The lower shell of a toy's hand-held remote carries its cells and its board. Datum: seam at z 0, x across, y toward the nose.

- The upper shell is 40 x 88 mm, y -44 to 44. Its bosses for 2.3 mm screws from below are at x 0, y -25 and -4 (ending at z 0.8) and x ±6.2, y 39 (ending at z -0.7).
- Two AAA cells side by side, 11 mm apart, centred on y -8.4. With contacts and springs they need 49.8 mm.
- Door: 23.5 x 49.9 x 1.5 mm over the cells, with a tongue at its tail end and a screw at y 20.3 into a brass insert, 3 x 3 mm.
- Board: underside at z 1.25, y 10.4 to 39.6, 2.5 mm holes at x ±9, y 23.6 and x ±8.6, y 30.6. A thumb presses switches at y 16.2 and 31.
- An emitter, 3 mm across, points out along y at z 0; its 3.8 mm flange is at y 41.4.
- Depth below the seam: 18 mm at most.
- 100,000 a year.

The cells set the depth. The bay is 12.3 mm deep, which holds a 10.5 mm cell under the 1.5 mm door, so the shell reaches 14.8 mm below the seam and the bay's floor stays clear of the board. Moulding it in polypropylene makes bay, posts and screw wells one piece.

The two middle screws have no room beside the cells. They go up through the bay's floor, with their heads sunk under the cells. The other two stand in wells near the nose.

Two posts with pins pass through the board at y 23.6 and locate it, and two bosses take its screws. The rear switch, at y 16.2, lies over the end of the bay, where the board's tail would bend under a thumb. Three pedestals on the bay's floor hold it up there.

A stepped lip aligns the seam all round except at the nose, where half a seat traps the emitter's flange. The wall is 1.5 mm.

The part in build123d (millimetres):

```python
"""Remote bottom."""

import functools
import math
from typing import NamedTuple
from build123d import *

X, Y, Z = Vector(1, 0, 0), Vector(0, 1, 0), Vector(0, 0, 1)
PLAN = (X, Y, Z)
FRONT = INNER = LOWER = -1
BACK = OUTER = UPPER = 1


def both_sides(*corners):
    """A symmetric outline from the corners of its +x half."""
    return [*corners, *((-u, *rest) for u, *rest in reversed(corners) if u)]


WALL, DRAFT, RIB_DRAFT, PLAY = 1.5, 1.5, 0.6, 0.1
GRIP = 0.08
PILOT_D, CLEAR_D, BOSS_D, WELL_D, TUBE_D = 1.8, 2.5, 4.4, 4.9, 7.2  # for 2.3 mm self-tapping screws
SPIGOT, SEAT = 0.7, 1.3  # a boss enters its well's end so far; the floor under a screw's head
LAP_SKIN, LAP_H = 0.7, 1.2  # a seam's stepped lip: the skin outside the rebate, and the tongue's height
BOARD_T = 1.2
CELL_L = 44.3
CELL_PITCH = 11
CONTACT_T = 0.5
TAIL_W = 3
CELL_SPRING = dict(wire=0.5, outer=6.5, active_coils=3, free_length=8.5, fitted_length=4.5)
BAY_L, BAY_DEPTH, BAY_WALL, DOOR_T, DOOR_LEDGE = CELL_L + CELL_SPRING["fitted_length"] + 2 * CONTACT_T, 12.3, 1.3, 1.5, 0.9
DOOR_CUP_R = 3.4
DOOR_CUP_DEPTH = 3
DOOR_WASHER, DOOR_INSERT = (4, 0.4), (3, 3)  # diameter and length: the washer that keeps the screw in the door, and the knurled M2 insert
REMOTE = both_sides((20.6, -44, 19), (19.6, -8, 40), (18.8, -2, 40), (19.6, 44, 18.5))
REMOTE_TOP, REMOTE_BOTTOM = 8.6, -14.8
REMOTE_KEY_Y = 23.6
REMOTE_TACT = 7.4
REMOTE_BAY_Y, REMOTE_SCREWS, REMOTE_BOARD_Z, REMOTE_LED_Y = -8.4, (-25, -4), 1.25, 41.4
REMOTE_POSTS, REMOTE_BOARD_SCREWS, REMOTE_NOSE_SCREWS, REMOTE_CLAMPS, EMITTER_HOLES = (
    [(s * x, y) for s in (1, -1)] for x, y in ((9, REMOTE_KEY_Y), (8.6, 30.6), (6.2, 39), (11.6, 12.4), (1.27, 37.6)))
REMOTE_TAB = (3.4, 39.6)


def slope(degrees):
    return math.tan(math.radians(degrees))


def spot(axes, a, b, c):
    return axes[0] * a + axes[1] * b + axes[2] * c


def past(wall):
    """The room inside a half shell reaches a little past the parting."""
    return 0.5 if wall > 0.5 else 0


def outline(axes, corners, level, inset=0.0):
    """A polygon with rounded corners (u, v, radius), drawn so much further in."""
    points = [Vector(u, v) for u, v, _ in corners]
    turn = math.copysign(1, sum(a.cross(b).Z for a, b in zip(points, points[1:] + points[:1])))
    ways = [((p - points[k - 1]).normalized(), (points[(k + 1) % len(points)] - p).normalized()) for k, p in enumerate(points)]
    points = [p + Z.cross(a + b) * (turn * inset / (1 + a.dot(b))) for p, (a, b) in zip(points, ways)]
    bends = [math.atan2(a.cross(b).Z, a.dot(b)) for a, b in ways]
    legs = [r and max(r - inset * math.copysign(1, bend * turn), 0.2) * math.tan(abs(bend) / 2) for (_, _, r), bend in zip(corners, bends)]
    fits = [min(1, 0.98 * (p - points[k - 1]).length / (legs[k] + legs[k - 1] or 1e-9)) for k, p in enumerate(points)]
    path = []
    for k, (p, (a, b)) in enumerate(zip(points, ways)):
        leg = legs[k] * min(fits[k], fits[(k + 1) % len(points)])
        flat = [p - a * leg, p + (b - a).normalized() * (leg * math.tan(abs(bends[k]) / 4)), p + b * leg] if leg else [p]
        path.append([spot(axes, q.X, q.Y, level) for q in flat])
    edges = []
    for here, then in zip(path, path[1:] + path[:1]):
        edges += [Edge.make_three_point_arc(*here)] if len(here) > 1 else []
        edges.append(Edge.make_line(here[-1], then[0]))
    return Wire(edges)


def prism(axes, corners, start, end, draft=DRAFT, inset=0.0, edge=0.0):
    """An outline drawn out from start to end, narrowing by its draft, with the far edge rounded."""
    solid = Solid.make_loft([outline(axes, corners, start, inset), outline(axes, corners, end, inset + abs(end - start) * slope(draft))], ruled=True)
    if edge > 0:
        solid = solid.fillet(edge, solid.faces().sort_by(lambda f: abs(f.center().dot(axes[2]) - end))[0].edges())
    return solid


def oblong(u0, u1, v0, v1, r=0.0):
    return [(u0, v0, r), (u1, v0, r), (u1, v1, r), (u0, v1, r)]


def block(x0, x1, y0, y1, z0, z1):
    (x0, x1), (y0, y1), (z0, z1) = sorted((x0, x1)), sorted((y0, y1)), sorted((z0, z1))
    return Solid.make_box(x1 - x0, y1 - y0, z1 - z0, Plane(origin=(x0, y0, z0)))


def turned(at, way, *profile):
    """A solid of revolution from its (radius, distance) pairs along the way."""
    at, out = Vector(at), way.cross(Vector(3, 5, 7)).normalized()
    points = [at + out * r + way * s for r, s in ((0, profile[0][1]), *profile, (0, profile[-1][1]))]
    return Solid.revolve(Face(Wire.make_polygon(points)), 360, Axis(at, way))


def peg(at, way, d, start, end, draft=RIB_DRAFT):
    """A round post or hole that is d across at its end and widens toward its start."""
    return turned(at, way, (d / 2 + abs(end - start) * slope(draft), start), (d / 2, end))


def boss(at, way, length=30):
    return peg(at, way, BOSS_D, -length, SPIGOT)


def pilot(at, way, depth):
    mouth = PILOT_D / 2 + 0.03
    return turned(at, way, (mouth - depth * slope(RIB_DRAFT), -depth), (mouth, SPIGOT - 0.35), (mouth + 0.4, SPIGOT + 0.1))


def tube(at, way, length=30):
    return peg(at, way, TUBE_D, length, 0)


def well(at, way, length=30):
    socket, seat = BOSS_D / 2 + 0.05, SPIGOT + SEAT
    return turned(at, way, (socket + 0.2, -0.05), (socket, 0.2), (socket, SPIGOT), (CLEAR_D / 2, SPIGOT), (CLEAR_D / 2, seat), (WELL_D / 2, seat), (WELL_D / 2 + length * slope(RIB_DRAFT), length))


def dowel(at, way, d=2, length=3):
    return turned(at, way, (d / 2, -1), (d / 2, length - 0.4), (d / 2 - 0.3, length))


def lap(section, way, tongue):
    """A seam's stepped lip: the tongue, or the rebate that takes it. section(inset) is the shell's outline on the parting."""
    outer, inner, high = (LAP_SKIN + PLAY / 2, WALL - PLAY / 2, LAP_H) if tongue else (LAP_SKIN, WALL + 2 * PLAY, LAP_H + PLAY)
    return Solid.extrude((section(outer) - section(inner)).face(), way * high)


def bay_width(cells):
    return cells * CELL_PITCH


def cell_rows(cells):
    return [(k - (cells - 1) / 2) * CELL_PITCH for k in range(cells)]


def bay_walls(cells):
    wide = bay_width(cells) / 2 + DOOR_LEDGE
    return prism(PLAN, oblong(-BAY_L / 2, BAY_L / 2, -wide, wide, 0.4), -BAY_DEPTH - BAY_WALL, 1, -RIB_DRAFT, -BAY_WALL)


def bay_room(cells):
    """The pocket, with a ledge for the door and two short, low ribs between each two cells."""
    wide = bay_width(cells) / 2
    with BuildPart() as room:
        add(prism(PLAN, oblong(-BAY_L / 2, BAY_L / 2, -wide, wide, 0.4), -BAY_DEPTH, 1, -0.6))
        add(prism(PLAN, oblong(-BAY_L / 2 - 0.2, BAY_L / 2 + 0.2, -wide - DOOR_LEDGE, wide + DOOR_LEDGE, 0.6), -DOOR_T, 1, -1))
        for y in cell_rows(cells - 1):
            for x in (-14, 14):
                add(prism(PLAN, oblong(x - 4, x + 4, y - 1.1, y + 1.1), -BAY_DEPTH - 0.1, -BAY_DEPTH + 2.6, 12), mode=Mode.SUBTRACT)
    return room.part


def tail_slots(cells):
    ends = [(s * (BAY_L / 2 - CONTACT_T / 2), y) for s in (1, -1) for y in cell_rows(cells)]
    return [prism(PLAN, oblong(x - CONTACT_T / 2, x + CONTACT_T / 2, y - TAIL_W / 2, y + TAIL_W / 2), -BAY_DEPTH - BAY_WALL - 0.1, -BAY_DEPTH + 0.1, 0, GRIP / 2) for x, y in ends]


class Door(NamedTuple):
    """A door's half sizes, where its screw stands past its +y edge, and where its tongues leave the -y edge."""
    across: float
    along: float
    screw_x: float
    tongues: tuple

    @property
    def screw(self):
        return Vector(self.screw_x, self.along + DOOR_CUP_R + 0.3, 0)


REMOTE_DOOR = Door(bay_width(2) / 2 + DOOR_LEDGE - 0.15, BAY_L / 2 + 0.05, 0, (0,))
INSERT_TOP = -DOOR_CUP_DEPTH - DOOR_WASHER[1]
INSERT_END = INSERT_TOP - DOOR_INSERT[1]


def door_tab(door):
    return [(door.screw_x + s * DOOR_CUP_R, y, r) for s, y, r in ((1, door.along - 1, 0), (1, door.screw.Y + DOOR_CUP_R, 3.3), (-1, door.screw.Y + DOOR_CUP_R, 3.3), (-1, door.along - 1, 0))]


def tongue_window(door, x):
    """A notch from outside and a slot from inside; where they meet, a tongue passes under the wall."""
    return block(x - 2.7, x + 2.7, -door.along - 0.2, -door.along + 1.4, -DOOR_T - 1.5, 0.5), prism(PLAN, oblong(x - 2.6, x + 2.6, -door.along - 2.4, -door.along + 1.2), -DOOR_T - 0.02, -BAY_DEPTH - 2, -RIB_DRAFT)


def insert_boss(door):
    return peg(door.screw, Z, DOOR_INSERT[0] + 3.2, 0, INSERT_END - 1.2, 1)


def door_cuts(door):
    """What a shell gives up for its door: the tab's recess, the insert's seat and the tongues' windows."""
    r = DOOR_INSERT[0] / 2
    seat = turned(door.screw, Z, (r + 0.3, INSERT_TOP + 0.05), (r, INSERT_TOP - 0.3), (r, INSERT_END), (1.15, INSERT_END), (1.15, INSERT_END - 2))
    return [prism(PLAN, door_tab(door), INSERT_TOP, 1, -1, -0.15), seat, *(cut for x in door.tongues for cut in tongue_window(door, x))]


REMOTE_BAY = Plane((0, REMOTE_BAY_Y, REMOTE_BOTTOM), x_dir=Y, z_dir=-Z).location
REMOTE_DOOR_AT = Plane((0, REMOTE_BAY_Y, REMOTE_BOTTOM), x_dir=-X, z_dir=-Z).location
REMOTE_JOINT_Z = REMOTE_BOTTOM + BAY_DEPTH + 2 + SEAT + SPIGOT  # the screws' heads lie sunk under the cells
REMOTE_JOINTS = [(0, y, REMOTE_JOINT_Z) for y in REMOTE_SCREWS]
REMOTE_NOSE_JOINTS = [(x, y, 0) for x, y in REMOTE_NOSE_SCREWS]
REMOTE_BOARD_JOINTS = [(x, y, REMOTE_BOARD_Z - SPIGOT) for x, y in REMOTE_BOARD_SCREWS]
REMOTE_TACTS = [(0, REMOTE_KEY_Y + s * REMOTE_TACT) for s in (1, -1)]


def remote_form(side, wall=0.0):
    return prism(PLAN, REMOTE, -side * past(wall), (REMOTE_TOP if side == UPPER else REMOTE_BOTTOM) - side * wall, 2, wall, edge=(4.2 if side == UPPER else 3) - wall)


def remote_nose():
    """The emitter's flange lies between the wall and a rib."""
    return turned((0, 0, 0), Y, (2, REMOTE_LED_Y), (2, REMOTE_LED_Y + 1.1), (1.55, REMOTE_LED_Y + 1.1), (1.55, 46))


def emitter_rib(side):
    return prism(PLAN, oblong(-0.6, 0.6, REMOTE_TAB[1] + 0.3, 45), 0, side * 16, -RIB_DRAFT)


def remote_lap(tongue):
    """All round, but for the nose."""
    return lap(lambda inset: Face(outline(PLAN, REMOTE, 0, inset)), Z, tongue) - block(-2.4 - 0.3 * tongue, 2.4 + 0.3 * tongue, 0, 50, -1, 3)


@functools.cache
def make_remote_bottom():
    with BuildPart() as shell:
        add(remote_form(LOWER))
        inside = [REMOTE_BAY * bay_walls(2), REMOTE_DOOR_AT * peg(REMOTE_DOOR.screw, Z, 2 * DOOR_CUP_R + 3, 0, INSERT_TOP - BAY_WALL), REMOTE_DOOR_AT * insert_boss(REMOTE_DOOR),
                  *(peg((x, y, 0), Z, 4, REMOTE_BOTTOM, REMOTE_BOARD_Z) for x, y in REMOTE_POSTS), *(boss(at, Z) for at in REMOTE_BOARD_JOINTS), *(tube(at, -Z) for at in REMOTE_NOSE_JOINTS), emitter_rib(LOWER)]
        add(remote_form(LOWER, WALL).cut(*inside), mode=Mode.SUBTRACT)
        add([tube(at, -Z, 5) for at in REMOTE_JOINTS] + [remote_lap(tongue=True)])
        add([peg((x, y, 0), Z, 4, -2, REMOTE_BOARD_Z) for x, y in REMOTE_POSTS] + [boss(at, Z, 2) for at in REMOTE_BOARD_JOINTS])
        add([peg((x, y, 0), Z, 2.6, REMOTE_BOTTOM + BAY_DEPTH, REMOTE_BOARD_Z, 1) for x, y in (*REMOTE_CLAMPS, REMOTE_TACTS[1])])  # under the board's tail and its rear switch
        add([dowel((x, y, REMOTE_BOARD_Z), Z, CLEAR_D - PLAY, BOARD_T + 1) for x, y in REMOTE_POSTS])
        add(REMOTE_BAY * bay_room(2), mode=Mode.SUBTRACT)
        add([REMOTE_BAY * cut for cut in tail_slots(2)] + [REMOTE_DOOR_AT * cut for cut in door_cuts(REMOTE_DOOR)], mode=Mode.SUBTRACT)
        add([well(at, -Z, 8) for at in REMOTE_JOINTS] + [well(at, -Z) for at in REMOTE_NOSE_JOINTS] + [remote_nose()], mode=Mode.SUBTRACT)
        add([pilot(at, Z, 13) for at in REMOTE_BOARD_JOINTS], mode=Mode.SUBTRACT)
    return shell.part


result = make_remote_bottom()
```
